A plastic gear in a toy car's gearbox needs something to turn on.

- The gear is 13.45 mm long, with a 2.1 mm bore, and spins freely at up to 1,240 rpm in grease.
- At each end is an open slot 2.04 mm wide with a round bottom. The walls that hold the slots are 13.95 mm apart.
- The room for the pin, from stop to stop, is 17.6 mm long at the top of the slots, and 17.44 mm where the pin lies, because the slots' ends are drafted. The lid's fingers then hold it down.
- The worst load is 13 N from a stalled wheel. It acts 2.5 mm from the middle of the outer support, and the supports' middles are 15.6 mm apart.
- It is dropped in by hand on the line, already in its gear.
- Each car has four, so 400,000 are needed a year. Price matters most.

A plain steel pin does this job, because slots and lid already hold it every way. It needs no head, groove or press fit.

It is 2 mm in diameter, which leaves 0.04 mm in the slots and 0.1 mm in the gear. At 17.2 mm it has 0.24 mm of end play and still lies at least 1.3 mm in each wall.

The inner support takes 13 × 2.5/15.6 = 2.1 N. That bends the pin with 2.1 × 13.1 = 27 N mm, or 35 MPa. Soft C10C wire carries this easily, so hardening would buy nothing. The pin is cut from wire and pointed on a heading machine, the cheapest way to make so many. Chamfers of 0.2 mm at both ends help it into the gear's bore and the slots.

The part in CadQuery (millimetres):

```python
"""Second pin."""

import cadquery as cq

PIN_D = 2
SECOND_PIN = 17.2

d = PIN_D
length = SECOND_PIN

result = cq.Workplane("XY").circle(d / 2).extrude(length).edges("%CIRCLE").chamfer(0.2)
```
